- Collects refrigerant vapour from the six circuits of a cooling coil and hands it to the suction pipe, with its oil.
- Datum: z up the coil from its foot; x outwards from the coil's centreline.
- Circuit outlets: copper stubs 9.525 across, pointing outwards, at z 127, 381, 635, 889, 1,143 and 1,397.
- Room: from the coil's return bends at x 245 to the cabinet wall at x 285. Fittings on the tube add 3 mm to its diameter.
- The suction pipe leaves at z 62, by a bought reducing elbow whose upper socket starts 26 above that. A bought cap closes the top.
- Refrigerant R-410A, 0.15 kg/s at about 38 kg/m³; up to 16.2 bar.
- 1,500 a year.

Oil decides the layout: the vapour leaves at the bottom, so nothing can collect below the outlet. The tube is copper, like the stubs, so that it brazes to them easily.

The 40 mm of room sets the diameter. A 28.6 mm tube with its 31.6 mm cap leaves about 8 mm in all. The next size, 34.9 mm, would leave 2 mm. The bore is 24.6 mm, so the vapour moves at 0.15 / (38 × 0.000474) = 8.3 m/s at most.

With a 2 mm wall the hoop stress at 16.2 bar is 1.62 × 28.6 / (2 × 2) = 12 MPa, low for soft copper even with holes in it.

I saw the tube to 1,348 mm, from z 88 to 1,436. Each end is 39 mm beyond the nearest port, room for cap and elbow. Six 9.6 mm holes through one wall leave 0.075 mm in all round the stubs, a gap that draws the braze in.

CAD program (CadQuery, mm):

```python
"""Header. x = 0 is the tube's axis, which stands 266 out from the coil's centreline; z is the coil's. The holes face the coil, towards -x."""

import cadquery as cq

SLAB_H = 1524
CIRCUITS = 6
HEADER, HEADER_WALL, HEADER_ENDS, PORT_HOLE = 28.575, 2, (88, 1436), 9.6

PORTS = [(k + 0.5) * SLAB_H / CIRCUITS for k in range(CIRCUITS)]

tube = (
    cq.Workplane("XY", origin=(0, 0, HEADER_ENDS[0]))
    .circle(HEADER / 2)
    .circle(HEADER / 2 - HEADER_WALL)
    .extrude(HEADER_ENDS[1] - HEADER_ENDS[0])
)

ports = (
    cq.Workplane("YZ")
    .pushPoints([(0, z) for z in PORTS])
    .circle(PORT_HOLE / 2)
    .extrude(-HEADER)
)

result = tube.cut(ports)
```
